- Shields a gas filling valve on a pipe crawler's flat deck from stones and pipe joints. The crew removes it for each filling.
- Datum: the valve's axis at deck level, in mm.
- Valve head: Ø10, 4 high.
- One M4 thread in the deck, 18 aft and 0.5 outboard.
- The deck ends 7.5 outboard and its wide part 27 aft.
- A lift rail lies 6.5 inboard, from 13 aft onward.
- Wet, gritty, outdoors.
- 150 a year.

Quick removal means one screw, and one screw alone would let a cap swivel. The valve's own head prevents that: it stands in a 10.4 mm pocket, 18 mm from the screw, and lets the cap turn by little more than half a degree each way.

The cap is milled from 303 stainless, 45 × 13.5 × 6 mm. The pocket is 4.4 mm deep, so the cap rests on the deck and not on the valve, with 1.6 mm of steel left above. The inboard edge stops 0.5 mm short of the rail, which leaves only 0.8 mm of wall beside the pocket; the outboard side, where knocks come from, has 2.3 mm.

The M4 screw is countersunk and the top edge has a 1 mm chamfer, so that stones slide over. The outer front corner is rounded to 11 mm.

The model, in FreeCAD:

```python
"""Valve cap. x runs aft from the crawler's front axle, y to the right from its centre plane, z up from the deck; the valve's axis, the brief's datum, stands at (246, -47.5), on the left."""

import FreeCAD as App
import Part
from FreeCAD import Vector

UP = Vector(0, 0, 1)
DOWN = Vector(0, 0, -1)
CLEAR = {2: 2.4, 2.5: 2.9, 3: 3.4, 4: 4.5, 5: 5.5, 8: 9}  # ISO 273, medium
SINK = 2.24  # ISO 10642 head, in thread diameters
BELLY_X, BELLY_HALF = (78, 273), 55
VALVE_AT, VALVE_SCREW = (246, -47.5), (264, -48)


def pad(points, a, b):
    """Extrudes a list of corners (x, y, radius) from a to b along z."""
    corners = [Vector(x, y, a) for x, y, _ in points]
    solid = Part.Face(Part.makePolygon(corners + corners[:1])).extrude(Vector(0, 0, b - a))
    for x, y, radius in points:
        middle = Vector(x, y, (a + b) / 2)
        edges = [e for e in solid.Edges if e.CenterOfMass.distanceToPoint(middle) < 1e-3]
        solid = solid.makeFillet(radius, edges)
    return solid


def drill(part, point, way, d, depth, sink=0):
    """A hole from its mouth along a way, with an optional 90 degree countersink."""
    mouth = Vector(*point)
    part = part.cut(Part.makeCylinder(d / 2, depth, mouth, way))
    if sink:
        part = part.cut(Part.makeCone(sink / 2, d / 2, (sink - d) / 2, mouth, way))
    return part


def countersink(part, point, way, size, depth):
    return drill(part, point, way, CLEAR[size], depth, sink=SINK * size)


def make_valve_cap():
    cap = pad([(228, -41.5, 2), (228, -BELLY_HALF, 11), (BELLY_X[1], -BELLY_HALF, 2), (BELLY_X[1], -41.5, 2)], 0, 6)
    rim = [e for e in cap.Edges if abs(e.CenterOfMass.z - 6) < 1e-3]
    cap = cap.makeChamfer(1, rim)
    cap = drill(cap, (*VALVE_AT, 0), UP, 10.4, 4.4)
    cap = countersink(cap, (*VALVE_SCREW, 6), DOWN, 4, 6)
    return cap.removeSplitter()


result = make_valve_cap()
Part.show(result)
```
